A servo turns this jaw of a small robot's gripper, which holds an 18 mm dart shaft lying parallel to the jaw's pivot; one is needed a year. With the dart held, and measured from the pivot, the dart's axis lies 54 mm forward and 15 mm inward, and a swivelling pad needs an F623 bearing (10 mm across, flange 11.5 x 1) on a line square to the dart, its flange seated 18.5 mm from the dart's axis, and a 3.2 mm stop peg 8.5 mm nearer the pivot that reaches to 14 mm from that axis. The jaw sits on a 20 mm servo horn with four M2.5 threads on a 14 mm circle, meshes with a toothed sector of module 1.5 and 15 mm pitch radius on a pivot 30 mm away, swings through 32 degrees, and passes at most 0.85 N m to that sector.

The jaw combines a gear, an arm and a bearing seat, which sintered PA12 gives in one piece. Only the pad's bearing seat is reamed.

It is 8 mm thick, and that settles the teeth: 0.85 N m at 15 mm is 57 N, or 57 / (8 × 1.5 × 0.32) = 15 MPa at one tooth's root. Seven teeth are formed, thinned slightly for play. The arm is an open triangle with bars 6 and 4 mm wide, which is light at the end of the robot's reach. It ends in a 14 mm eye, whose inner face takes the bearing's flange, so the grip presses the bearing home. The peg stands beside the eye. Over the horn the four screw heads are sunk, leaving 4 mm under them.

The model, in build123d:

```python
"""Driven jaw. It turns about z and lies on the horn at z = 0, with y inward, and is drawn 10 degrees more open than when it holds a dart."""

import math
from build123d import *

CLEAR = {2.2: 2.4, 2.5: 2.9, 2.9: 3.3, 3: 3.4, 3.5: 3.9, 4: 4.5, 5: 5.5}  # clearance hole by screw size
GLUE = 0.1  # on the diameter, for retaining compound in the seats of bearings and pins
SEAT_LEAD_IN = 0.3
HORN_D = 20
HORN_PCD = 14
WALL_T = 4
IDLER, IDLER_FLANGE, FLANGE_SINK_D = (3, 10, 4), (11.5, 1), 12  # F623 bearing, which its flange places
IDLER_SEAT = IDLER[1] + GLUE
MODULE, TEETH, SECTOR_TEETH, BACKLASH = 1.5, 20, 7, 0.3
GEAR_R = MODULE * TEETH / 2
JAW_T, JAW_BAR, JAW_KNEE, JAW_TIP, JAW_OPEN, JAW_HOLD, JAW_SHUT = 8, 6, (25, 38), (42, 13), 18, 10, 14
PAD_X = 54
PAD_BACK = 16
PAD_BOSS = 1.5
PAD_EYE_D = 14
PEG_D = 3.2
PEG_AT = 8.5
PEG_DEEP = 2
X, Y, Z = Vector(1, 0, 0), Vector(0, 1, 0), Vector(0, 0, 1)
ON_BASE = (Align.CENTER, Align.CENTER, Align.MIN)


def spot(at, way=Z, x=None):
    """A place whose z points along way."""
    return Plane(origin=at, z_dir=way, x_dir=x).location


def ring(d, count, start=0):
    return [(d / 2 * math.cos(math.radians(a)), d / 2 * math.sin(math.radians(a))) for a in (start + 360 * k / count for k in range(count))]


def outline(points, r=0):
    with BuildSketch() as sketch:
        area = sum(a[0] * b[1] - a[1] * b[0] for a, b in zip(points, [*points[1:], points[0]]))
        Polygon(*(points if area > 0 else points[::-1]), align=None)
        if r:
            fillet(sketch.vertices(), r)
    return sketch.sketch


def pins(places, d, length):
    """Cylinders that stand on the places: bosses, or the tools of holes."""
    with BuildPart() as solid:
        with Locations(*places):
            Cylinder(d / 2, length, align=ON_BASE)
    return solid.part


def turned(points):
    """A solid of revolution about z from its half section (r, z)."""
    with BuildPart() as solid:
        with BuildSketch(Plane.XZ):
            add(outline(points))
        revolve(axis=Axis.Z)
    return solid.part


def idler_seat(deep, sunk=False):
    """The tool of a flanged bearing's seat, entered from +z. The flange bears on z = 0, and lies flush with the piece if it is sunk."""
    r, rim = IDLER_SEAT / 2, FLANGE_SINK_D / 2
    mouth = [(rim, 0), (rim, IDLER_FLANGE[1]), (0, IDLER_FLANGE[1])] if sunk else [(0, 0)]
    return turned([(0, -deep), (r, -deep), (r, -SEAT_LEAD_IN), (r + SEAT_LEAD_IN, 0), *mouth])


HORN_HOLES = ring(HORN_PCD, 4, 45)


def gear_tooth():
    """One involute tooth along +x, pressure angle 20 degrees."""
    base, root, tip = GEAR_R * math.cos(math.radians(20)), GEAR_R - 1.25 * MODULE, GEAR_R + MODULE
    involute = lambda r: math.tan(math.acos(base / r)) - math.acos(base / r)
    half = (math.pi * MODULE - BACKLASH) / 4 / GEAR_R + involute(GEAR_R)
    at = lambda r, s: (r * math.cos(half - involute(max(r, base))), s * r * math.sin(half - involute(max(r, base))))
    with BuildSketch() as tooth:
        with BuildLine():
            for s in (-1, 1):
                ThreePointArc(at(base, s), at(GEAR_R, s), at(tip, s))
            Line(at(tip, -1), at(tip, 1))
            Polyline(at(base, -1), at(root - 1, -1), at(root - 1, 1), at(base, 1))
        make_face()
    return tooth.sketch


def pad_seat(s):
    """On the dart's axis, in the jaw on side s: z is the axis that the pad swivels on. The pads lie parallel when they hold a dart."""
    return Rot(0, 0, s * JAW_HOLD) * spot((PAD_X, -s * GEAR_R, JAW_T / 2), s * Y, -s * X)


EYE_Z = PAD_BACK + PAD_BOSS + IDLER_FLANGE[1]


def jaw_face(half_pitch):
    """x forward, y outward from the pivot: a gear sector and an open triangle."""
    pitch = 360 / TEETH
    with BuildSketch() as face:
        Circle(HORN_D / 2 + 0.5)
        first = -90 + (JAW_SHUT - JAW_OPEN) / 2 - pitch * (SECTOR_TEETH - 1) / 2 + half_pitch * pitch / 2
        first += (-90 + half_pitch * pitch / 2 - first + pitch / 2) % pitch - pitch / 2
        with BuildLine():
            rim = CenterArc((0, 0), GEAR_R - 1.25 * MODULE, first - pitch / 2, pitch * SECTOR_TEETH)
            Polyline(rim @ 1, (0, 0), rim @ 0)
        make_face()
        with PolarLocations(0, SECTOR_TEETH, first, pitch * SECTOR_TEETH):
            add(gear_tooth())
        for a, b in (((0, 0), JAW_KNEE), (JAW_KNEE, JAW_TIP), ((0, 0), JAW_TIP)):
            with Locations(Location(((a[0] + b[0]) / 2, (a[1] + b[1]) / 2), math.degrees(math.atan2(b[1] - a[1], b[0] - a[0])))):
                SlotCenterToCenter(math.dist(a, b), JAW_BAR if JAW_KNEE in (a, b) else JAW_BAR - 2)
    return face.sketch


def jaw(half_pitch):
    """The triangle ends in the eye of the pad's bearing, whose flange takes the grip, with a peg for the pad's spring and stops."""
    seat = Plane(pad_seat(1))
    with BuildPart() as finger:
        extrude(jaw_face(half_pitch), amount=JAW_T)
        with BuildSketch(seat.offset(EYE_Z)):
            Circle(PAD_EYE_D / 2)
            Rectangle(PAD_EYE_D - 2, JAW_T, align=(Align.MIN, Align.CENTER))
        extrude(amount=IDLER[2])
        add(seat.location * spot((0, 0, EYE_Z), -Z) * idler_seat(IDLER[2]), mode=Mode.SUBTRACT)
        add(pins([seat.location * Pos(PEG_AT, 0, PAD_BACK - PEG_DEEP)], PEG_D, EYE_Z - PAD_BACK + PEG_DEEP))
    return finger.part


with BuildPart() as driven:
    add(jaw(0))
    with Locations(*[Rot(0, 0, 45) * Pos(x, y, JAW_T) for x, y in HORN_HOLES]):
        CounterBoreHole(CLEAR[2.5] / 2, 2.6, JAW_T - WALL_T)
    mirror(about=Plane.XZ, mode=Mode.REPLACE)

result = driven.part
```
